A sideboard's drawer bay needs a panel to close its rear and keep it square. We build 2,000 a year, for indoor use.

Take the left upright's inner face and the floor board's upper face as zero. The opening is 427.5 mm wide and 618 mm high. All four boards around it have a groove 4.8 mm wide and 6 mm deep. The panel slides down from above before the top goes on. A rail lies against its front, with screw pilots for 4 mm screws at 80 and 347.5 mm across, 554 mm up.

A steel wall bracket, 20 mm high and 2.5 mm thick, lies against the left upright, centred 460 mm up, and runs through to the wall. Its wall screw is 18 mm from that upright and is driven from inside the bay. The bracket takes the tipping load; the panel only resists racking.

Held on four edges and screwed to a rail, the panel works in shear, so 4 mm fibreboard (thin MDF) is enough. It measures 438.5 x 629 mm. That puts 5.5 mm into each side groove, and 1 mm stays free above it when it rests on the lower groove's floor. The 0.8 mm of play across the groove lets a painted sheet slide down without jamming.

Two 4.5 mm holes match the rail's pilots. At the left edge, a notch 24 mm high passes the 20 mm bracket with 2 mm to spare above and below. The notch ends in a 12 mm radius centred on the wall screw, which leaves room for the screw head and the driver.

The sheet is sawn to size, then drilled and notched on the router and painted.

The part in OpenSCAD (millimetres):

```openscad
// Narrow back, seen from the front; x = 0 is the middle of the bay, 213.75 mm from the left upright, and z = 0 the floor board's upper face.

$fn = 96;

WIDTH = 1400;
BOARD = 18;
OVERHANG = 4;
THIN = 4;
GROOVE_DEEP = 6;
TUCK = 5.5;
BACK_SCREW_INSET = 80;
RAIL_H = 96;
RAIL_STAGGER = 16;  // the gap between the rail and the top board
BRACKET_Z = 460;
NOTCH_W = 24;
WALL_HOLE_X = 18;
DOOR_W = 450;
FRONT_H = 200;
GAP = 3.5;
GAP_ABOVE = 5;
GAP_BELOW = 3;
CLEAR = 4.5;
DOOR_H = 3 * FRONT_H + 2 * GAP_ABOVE;
INNER_H = GAP_BELOW + DOOR_H + GAP_ABOVE;
INNER_X = WIDTH / 2 - OVERHANG - BOARD;
WIDE_BAY = 2 * DOOR_W + 3 * GAP;
NARROW_BAY = 2 * INNER_X - WIDE_BAY - BOARD;
LONG_RAIL_Z = INNER_H - RAIL_H / 2;
SHORT_RAIL_Z = LONG_RAIL_Z - RAIL_STAGGER;
BOTH = [-1, 1];

function back_screws(x, bay, z) =
    [for (s = BOTH) [x + s * (bay / 2 - BACK_SCREW_INSET), z]];

bay = NARROW_BAY;
outer = -1;
rail_z = SHORT_RAIL_Z;

module panel() {
    translate([-bay / 2 - TUCK, -GROOVE_DEEP])
        square([bay + 2 * TUCK, INNER_H + 2 * TUCK]);
}

module notch() {
    translate([outer * bay / 2, BRACKET_Z])
        hull()
            for (s = BOTH)
                translate([s * WALL_HOLE_X, 0])
                    circle(d = NOTCH_W);
}

module screw_holes() {
    for (p = back_screws(0, bay, rail_z))
        translate(p)
            circle(d = CLEAR);
}

rotate([90, 0, 0])
    linear_extrude(THIN, center = true)
        difference() {
            panel();
            notch();
            screw_holes();
        }
```
